- Front housing of a 21 kg television; stands and carries everything.
- Datum: x from centreline, y forward from cover seam, z from table.
- Tube, 15 kg: lugs at y 92, holes x ±229, z 265 ±182, for 6 mm tapping screws; band 459×363; face crown y 126, radius 1650; picture 408×306.
- Cover: 513 wide from z 55 to 475, 458 below; its floor opening narrows from x ±205.6 to ±121.4 at y −240.6; its rebate at the seam is 3.2 deep and leaves 1.4 of its wall outside the cabinet's lip.
- Cover-screw brackets: 30° dovetail feet, 30 high, on side walls at z 118 and 412.
- Board: 230 wide at y 112, 237 at −240; underside z 22.3 at y 0, falling 1:100 rearward.
- Speaker 90×40: x 175, y 103, z 37; screws x 135, z 22 and x 215, z 52.
- Key panel: y 116, screws x ±68, z 41; door 120×31 from z 17.
- Window 18×9: x −81, z 30. Button 14: x −101, z 34.
- Flat cord 5.4×3.4 with plug: bushing 10×9, x −156, y −60.
- Floor air slots at most 3.5.
- 200,000 yearly; no mould lifters.

The tube sets the structure: 15 x 9.81 / 4 = 37 N per lug. Each lug seats on a 13 mm boss with crossed ribs, which spread the load into the front and walls.

At this volume the cabinet is injection-moulded in HIPS, with 3.5 mm walls. The core pulls out rearward, so the frame narrows forward by 1 in 50 and the bosses thicken toward the front. The bracket dovetails run along the same pull and need no lifter.

The floor continues behind the seam as a tongue that fills the cover's opening. It carries two of the six feet. One slide underneath forms the feet, the cord duct and five rows of 2.5 mm air slots.

The board rails are cored from below to 2.2 mm walls. They fall with the board, so their slope is also the draft. Ramped lips hold down the board's front corners.

Thin ribs guide the tube's band. A 4 mm slot from the tongue's edge lets a cord with its plug on reach the bushing hole.

CAD program (build123d, mm):

```python
"""Cabinet."""

import math
from functools import cache
from build123d import *

WIDTH = 513
HEIGHT = 475
CABINET_WALL = 3.5
FRAME_Z, FRAME_R, EDGE_R = 55, 10, 5  # underside of the frame, its corners, its front edge
PLINTH_W, PLINTH_Z, PLINTH_R = 458, 10, 7
FRONT_Y, PLINTH_Y, BOW_R = 138, 132, 1650  # crowns of the bowed fronts
DRAFT, LONG_DRAFT, PIN_DRAFT = 1 / 50, 1 / 100, 0.009
LIP_IN = 2
LIP_H = 3
PILOT = 2.4  # for a 3 mm tapping screw
AXIS_Z = (FRAME_Z + HEIGHT) / 2
BOSS_X = 246
BOSS_DZ = 147
BOSS_IN = 20
BOSS_FOOT = 30
BOSS_LEG = 2.2
BOSS_REACH, DOVETAIL = WIDTH / 2 - CABINET_WALL - BOSS_X, 30  # to the side wall; angle of the feet's edges
COVER_SCREWS = [(sx * BOSS_X, AXIS_Z + sz * BOSS_DZ) for sx in (-1, 1) for sz in (-1, 1)]
SLOT_W = 2.5
SLOT_PITCH = 7
TONGUE = [(205, 0), (121, -240)]  # half width and y of the floor's tongue
FEET, FOOT_D = [(sx * x, y) for sx in (-1, 1) for x, y in ((195, 92), (209, 12), (96, -222))], 24  # four carry the plinth, two the tongue's end
RAIL_IN, RAIL_OUT, RAIL_H, RAIL_FRONT, RAIL_END, RAIL_WALL = 107, 127.5, 7, 125.7, -205, 2.2
GUIDE_Y, GUIDE_MOUTH, STOP_X = 85, 2.5, 66
FLOOR_VENTS, FLOOR_VENT_L, FLOOR_VENT_ROWS = 26, 40, (50, -5, -60, -115, -170)
CORD_X, CORD_Y, DUCT_W, DUCT_H, DUCT_END, DUCT_WALL = -156, -60, 24, 22, -85, 2  # a duct, open below, in which the cord turns
BUSH_D = 10
BUSH_FLATS = 9
CORD_SLOT = 4  # passes the cord edgewise, but not the bush
SCREEN_W, SCREEN_H, SCREEN_R, BEZEL_ANGLE = 408, 306, 2, 15
FACE_Y, GLASS_W, GLASS_H, GLASS_R, BAND_T = 126, 456, 360, 40, 1.5  # 55 cm over the corners
LUG_X = 229
LUG_DZ = 182
LUG_Y = 92
LUG_BOSS_D = 13
FACE_GAP = 1.5
CRADLE_X, CRADLE_DZ, CRADLE_Y, CRADLE_LEAD = (118, 125), 110, 80, 4  # ribs round the tube's band
CRADLE_PLAY, CRADLE_UNDER = 1.5, 0.8  # at the top and sides, and under the band: room for its scatter and the cabinet's shrinkage
TUBE_SCREWS = [(sx * LUG_X, AXIS_Z + sz * LUG_DZ) for sx in (-1, 1) for sz in (-1, 1)]
DOOR_W = 120
DOOR_H = 25.5
DOOR_R = 5.5
DOOR_GAP = 0.3
PIVOT_Z = 22.5
PANEL_Y = 116
PANEL_SCREWS = [(-68, 41), (68, 41)]
WINDOW_X = -81
WINDOW_Z = 30
WINDOW_W = 18
WINDOW_H = 9
WINDOW_Y = 125
BUTTON_X = -101
BUTTON_D = 14
SPEAKER_X, SPEAKER_Z, SPEAKER_Y, SPEAKER_W, SPEAKER_H = 175, 37, 103, 90, 40
SPEAKER_SCREWS = [(SPEAKER_X - 40, SPEAKER_Z - 15), (SPEAKER_X + 40, SPEAKER_Z + 15)]
BOARD_W = 230
BOARD_FRONT = 112
BOARD_T = 1.6
BOARD_Z = 22.3
BOARD_PLAY = 0.3
FALL = Rot(math.degrees(math.atan(LONG_DRAFT)), 0, 0)
FLOOR_AT, BOARD_AT = Pos(0, 0, PLINTH_Z) * FALL, Pos(0, 0, BOARD_Z) * FALL
DECK = BOARD_AT * Pos(0, 0, BOARD_T)
SWITCH_H = 9
BUSH_AT = FLOOR_AT * Pos(CORD_X, CORD_Y, DUCT_H - DUCT_WALL) * Rot(180, 0, 0)
LOW = (Align.CENTER, Align.CENTER, Align.MIN)


def tan(degrees):
    return math.tan(math.radians(degrees))


def across(y):
    """The plane at y whose sketches read x and z; it extrudes to the rear."""
    return Plane.XZ.offset(-y)


def drafted(x, z, width, height, radius, y_from, y_to, draft):
    """A rounded block along y, of the given size at y_from, that narrows by draft on every side."""
    with BuildPart() as block:
        for y, less in ((y_from, 0), (y_to, abs(y_to - y_from) * draft)):
            with BuildSketch(across(y)), Locations((x, z)):
                RectangleRounded(width - 2 * less, height - 2 * less, max(radius - less, 0.3))
        loft(ruled=True)
    return block.part


def post(x, z, diameter, y_from, y_to, draft=DRAFT):
    """A round boss along y that thickens from y_from to y_to."""
    with BuildPart() as boss:
        for y, more in ((y_from, 0), (y_to, abs(y_to - y_from) * draft)):
            with BuildSketch(across(y)), Locations((x, z)):
                Circle(diameter / 2 + more)
        loft(ruled=True)
    return boss.part


def behind_bow(crown):
    """All that lies behind an upright bowed face."""
    with BuildPart() as room:
        with BuildSketch(Plane.XY.offset(-HEIGHT)):
            with Locations((0, crown - BOW_R)):
                Circle(BOW_R)
            Rectangle(2 * WIDTH, 2 * WIDTH, mode=Mode.INTERSECT)
        extrude(amount=3 * HEIGHT)
    return room.part


def frame_block(inset, y_to, draft):
    return drafted(0, AXIS_Z, WIDTH - 2 * inset, HEIGHT - FRAME_Z - 2 * inset, FRAME_R - inset, 0, y_to, draft)


def plinth_block(inset, y_to, height):
    return drafted(0, PLINTH_Z + height / 2, PLINTH_W - 2 * inset, height - 2 * inset, PLINTH_R - inset, 0, y_to, LONG_DRAFT)


def rim(inset):
    """The outline of the seam."""
    with BuildSketch() as outline:
        with Locations((0, AXIS_Z)):
            RectangleRounded(WIDTH - 2 * inset, HEIGHT - FRAME_Z - 2 * inset, FRAME_R - inset)
        with Locations((0, FRAME_Z)):
            RectangleRounded(PLINTH_W - 2 * inset, 2 * (FRAME_Z - PLINTH_Z - inset), PLINTH_R - inset)
    return outline.sketch


def both_sides(half):
    return [*half, *((-x, y) for x, y in reversed(half))]


@cache
def cabinet_body(inset):
    """The cabinet as a solid, inset from its skin."""
    with BuildPart() as body:
        for block, crown in ((frame_block(inset, FRONT_Y + 5, DRAFT), FRONT_Y), (plinth_block(inset, FRONT_Y, 70), PLINTH_Y)):
            with BuildPart() as storey:
                add(block)
                add(behind_bow(crown - inset), mode=Mode.INTERSECT)
                fillet(storey.faces().sort_by(Axis.Y)[-1].edges(), EDGE_R - inset - 0.5)
        add(drafted(0, AXIS_Z, SCREEN_W - 6 + 2 * inset, SCREEN_H - 6 + 2 * inset, SCREEN_R + inset, FACE_Y - 24, FRONT_Y + 5, -tan(BEZEL_ANGLE)), mode=Mode.SUBTRACT)
    return body.part


def tube_room():
    """The room behind the bezel that the tube's face takes."""
    return drafted(0, AXIS_Z, GLASS_W - 10, GLASS_H - 10, 10, 0, FRONT_Y, 0) & behind_bow(FACE_Y + FACE_GAP)


def tube_way():
    """The room that the cradle ribs leave for the tube's band; it flares at the rear. The lower ribs stand closer, to catch the tube in a fall."""
    closer = CRADLE_PLAY - CRADLE_UNDER
    with BuildPart() as way:
        for y, gap in ((CRADLE_Y - 1, CRADLE_LEAD), (CRADLE_Y + 6, CRADLE_PLAY), (FRONT_Y, CRADLE_PLAY - (FRONT_Y - CRADLE_Y) * LONG_DRAFT)):
            with BuildSketch(across(y)), Locations((0, AXIS_Z + closer / 2)):
                RectangleRounded(GLASS_W + 2 * (BAND_T + gap), GLASS_H + 2 * (BAND_T + gap) - closer, GLASS_R)
        loft(ruled=True)
    return way.part


def flare(y):
    """How far the board's edge and the rail's wall have moved outward at y."""
    return (BOARD_FRONT - y) * LONG_DRAFT


def rail(side, inset):
    """A board rail of ledge and side wall, or with inset the groove that cores it out from below."""
    with BuildPart() as beam:
        for y in (RAIL_FRONT - inset, RAIL_END + inset):
            inner, wall, outer = RAIL_IN + flare(y) + inset, BOARD_W / 2 + BOARD_PLAY + flare(y) + inset, RAIL_OUT - flare(y) - inset
            foot, ledge = PLINTH_Z + (-1 if inset else 2.5), BOARD_Z - inset
            section = [(inner - 0.2, foot), (outer + 0.3, foot), (outer, ledge + RAIL_H), (wall + 0.1, ledge + RAIL_H), (wall, ledge), (inner, ledge)]
            with BuildSketch(across(y)):
                Polygon(*[(side * x, z + y * LONG_DRAFT) for x, z in section][::side], align=None)
        loft(ruled=True)
        for y, way in ((RAIL_FRONT - inset, -1), (RAIL_END + inset, 1)):
            split(bisect_by=Plane((0, y, 0), z_dir=(0, way, -LONG_DRAFT)))
    return beam.part


def guide(side):
    """A lip over the board's front corner, with a ramp at its mouth."""
    with BuildPart() as lip:
        for y, gap in ((GUIDE_Y, GUIDE_MOUTH), (GUIDE_Y + 12, BOARD_PLAY + 2 * flare(GUIDE_Y + 12)), (RAIL_FRONT, BOARD_PLAY + 2 * flare(RAIL_FRONT))):
            with BuildSketch(across(y)), Locations((side * (BOARD_W / 2 - 1 + flare(y)), BOARD_Z + BOARD_T + gap + y * LONG_DRAFT)):
                Rectangle(4, GUIDE_MOUTH + 1 - gap, align=(Align.CENTER, Align.MIN))
        loft(ruled=True)
    return lip.part


def duct(inset):
    """The cord's duct, or with inset its hollow."""
    with BuildPart() as ridge:
        for y in (PLINTH_Y, DUCT_END - 2):
            depth = DUCT_H - inset - (-1 if inset else 2.5)
            with BuildSketch(across(y)), Locations((CORD_X, PLINTH_Z + DUCT_H - inset + y * LONG_DRAFT)):
                Trapezoid(DUCT_W - 2 * inset + 2 * (y - DUCT_END) * LONG_DRAFT + 2 * depth * tan(1), depth, 89, align=(Align.CENTER, Align.MAX))
        loft(ruled=True)
        split(bisect_by=Plane((0, DUCT_END + inset, PLINTH_Z), z_dir=(0, 1, -tan(3))))
        add(Rot(1, 0, 0) * behind_bow(PLINTH_Y - 1.5 - inset * 0.7), mode=Mode.INTERSECT)
    return ridge.part


def bush_outline(diameter, flats):
    with BuildSketch() as outline:
        Circle(diameter / 2)
        Rectangle(2 * diameter, flats, mode=Mode.INTERSECT)
    return outline.sketch


def bush_hole():
    with BuildPart() as hole:
        extrude(bush_outline(BUSH_D, BUSH_FLATS), DUCT_WALL + 0.02, both=True)
    return BUSH_AT * hole.part


def cord_slot():
    """It opens the bush's hole to the tongue's edge, so that a finished cord is laid in from the side; the cover shuts its mouth."""
    reach = TONGUE[0][0] + CORD_X
    return Pos(BUSH_AT.position) * Rot(90, 0, 0) * drafted(-reach / 2, 0, reach, CORD_SLOT, 0.3, DUCT_WALL + 1, -DUCT_H, -LONG_DRAFT)


def boss_at(x, z):
    return Pos(x, 0, z) * Rot(0, 180 * (x < 0), 0)


def foot_edge(depth, beyond):
    """A point beyond the slanted edge of a cover boss's foot, at a depth from the side wall."""
    return BOSS_REACH - depth, BOSS_FOOT / 2 - depth * tan(DOVETAIL) + beyond


def boss_seat():
    """A dovetail on the side wall for each foot of a cover boss, and a rib that stops it."""
    with BuildPart() as seat:
        for y in (0, FACE_Y):
            more = y * LONG_DRAFT
            with BuildSketch(across(y)):
                Polygon(foot_edge(BOSS_LEG + more, 0.1 - more), foot_edge(-1, 0.1 - more), foot_edge(-1, 1.1 + more), foot_edge(BOSS_LEG + more, 1.7 + more), align=None)
        loft(ruled=True)
        add(drafted(BOSS_REACH - 1, BOSS_FOOT / 2 - 6.5, 2.6, 1.4, 0.3, BOSS_IN, FACE_Y, -LONG_DRAFT))
        mirror(about=Plane.XY)
    return seat.part


@cache
def make_cabinet():
    inside = cabinet_body(CABINET_WALL / 2)
    with BuildPart() as cabinet:
        add(cabinet_body(0))
        add(cabinet_body(CABINET_WALL), mode=Mode.SUBTRACT)
        add(tube_room(), mode=Mode.SUBTRACT)
        with BuildSketch(across(0)):  # lip
            add(rim(LIP_IN))
            add(rim(CABINET_WALL), mode=Mode.SUBTRACT)
        extrude(amount=LIP_H)

        # floor, feet, rails and the cord's duct
        with BuildSketch(Plane(FLOOR_AT)):
            Polygon(*both_sides([(TONGUE[0][0], 1), *TONGUE])[::-1], align=None)
        extrude(amount=CABINET_WALL, dir=(0, 0, 1))
        for x, y in FEET:
            with Locations((x, y)):
                Cone(FOOT_D / 2 - 0.5, FOOT_D / 2, PLINTH_Z + y * LONG_DRAFT + 1.5, align=LOW)
                Cone(FOOT_D / 2 - 3, FOOT_D / 2 - 3.3, PLINTH_Z + y * LONG_DRAFT - 0.3, align=LOW, mode=Mode.SUBTRACT)
        for side in (-1, 1):
            add([rail(side, 0), guide(side)])
            add(drafted(side * STOP_X, BOARD_Z - 3.6, 1.8, 13, 0.3, BOARD_FRONT, PLINTH_Y - 3, -LONG_DRAFT))  # stop
            add(rail(side, RAIL_WALL), mode=Mode.SUBTRACT)
        add(duct(0))
        add([duct(DUCT_WALL), bush_hole(), cord_slot()], mode=Mode.SUBTRACT)
        with BuildSketch(Plane(FLOOR_AT)):
            with Locations(*[(0, y) for y in FLOOR_VENT_ROWS]), GridLocations(SLOT_PITCH, 0, FLOOR_VENTS, 1):
                Rectangle(SLOT_W, FLOOR_VENT_L)
        extrude(amount=CABINET_WALL + 1, both=True, mode=Mode.SUBTRACT)

        # bosses and seats behind the front
        with BuildPart():
            for x, z in TUBE_SCREWS:
                sx, sz = math.copysign(1, x), math.copysign(1, z - AXIS_Z)
                add(post(x, z, LUG_BOSS_D, LUG_Y, FRONT_Y, LONG_DRAFT))
                add(drafted(x + 6 * sx, z, 42, 1.8, 0.3, LUG_Y, FRONT_Y, -LONG_DRAFT))  # crossed ribs, flush with the seat
                add(drafted(x, z + 8 * sz, 1.8, 44, 0.3, LUG_Y, FRONT_Y, -LONG_DRAFT))
                add(drafted(sx * (GLASS_W + WIDTH) / 4, AXIS_Z + sz * CRADLE_DZ, (WIDTH - GLASS_W) / 2, 1.4, 0.3, CRADLE_Y, FRONT_Y, -LONG_DRAFT))
                band, wall = AXIS_Z + sz * GLASS_H / 2, HEIGHT if sz > 0 else BOARD_Z + RAIL_H  # the lower cradle ribs stand on the rails
                for rib in CRADLE_X:
                    add(drafted(sx * rib, (band + wall) / 2, 1.4, abs(band - wall), 0.3, CRADLE_Y, FRONT_Y, -LONG_DRAFT))
            add(tube_way(), mode=Mode.SUBTRACT)
            add([boss_at(x, z) * boss_seat() for x, z in COVER_SCREWS])
            add(drafted(SPEAKER_X, SPEAKER_Z, SPEAKER_W - 10, SPEAKER_H - 4, 17, SPEAKER_Y, FRONT_Y, -LONG_DRAFT))
            add(drafted(SPEAKER_X, SPEAKER_Z, SPEAKER_W - 13, SPEAKER_H - 7, 15.5, SPEAKER_Y, FRONT_Y, LONG_DRAFT), mode=Mode.SUBTRACT)
            add(drafted(WINDOW_X, WINDOW_Z, WINDOW_W + 4, WINDOW_H + 4, 4, WINDOW_Y, FRONT_Y, -DRAFT))
            for screws, y in ((SPEAKER_SCREWS, SPEAKER_Y), (PANEL_SCREWS, PANEL_Y)):
                for x, z in screws:
                    add(post(x, z, 6, y, FRONT_Y, LONG_DRAFT))
            add(inside, mode=Mode.INTERSECT)
        for screws, pilot, y, crown in ((TUBE_SCREWS, 4.8, LUG_Y, FRONT_Y), (SPEAKER_SCREWS, PILOT, SPEAKER_Y, PLINTH_Y), (PANEL_SCREWS, PILOT, PANEL_Y, PLINTH_Y)):
            for x, z in screws:
                add(post(x, z, pilot, y, crown - x * x / (2 * BOW_R) - CABINET_WALL + 0.5, -PIN_DRAFT), mode=Mode.SUBTRACT)

        # openings of the plinth
        with BuildSketch(across(FRONT_Y)):
            with Locations((0, PIVOT_Z - DOOR_R - DOOR_GAP)):  # the door's top edge rises as it is pushed in
                Rectangle(DOOR_W + 2 * DOOR_GAP, DOOR_H + DOOR_R + 3 * DOOR_GAP, align=(Align.CENTER, Align.MIN))
            with Locations((WINDOW_X, WINDOW_Z)):
                RectangleRounded(WINDOW_W, WINDOW_H, 2)
            with Locations((BUTTON_X, on_deck(0, PLINTH_Y, SWITCH_H).Z)):
                Circle(BUTTON_D / 2 + 0.75)
        extrude(amount=FRONT_Y - WINDOW_Y + 1, mode=Mode.SUBTRACT)
        with BuildSketch(across(FRONT_Y)), Locations((SPEAKER_X, SPEAKER_Z)), GridLocations(0, 4.5, 1, 5):
            Rectangle(SPEAKER_W - 32, 2)
        extrude(amount=FRONT_Y - SPEAKER_Y, mode=Mode.SUBTRACT)
    return cabinet.part


def on_deck(x, y, z=0):
    """Where a point over the main board lies in the set."""
    return (DECK * Pos(x, y, z)).position


result = make_cabinet()
```
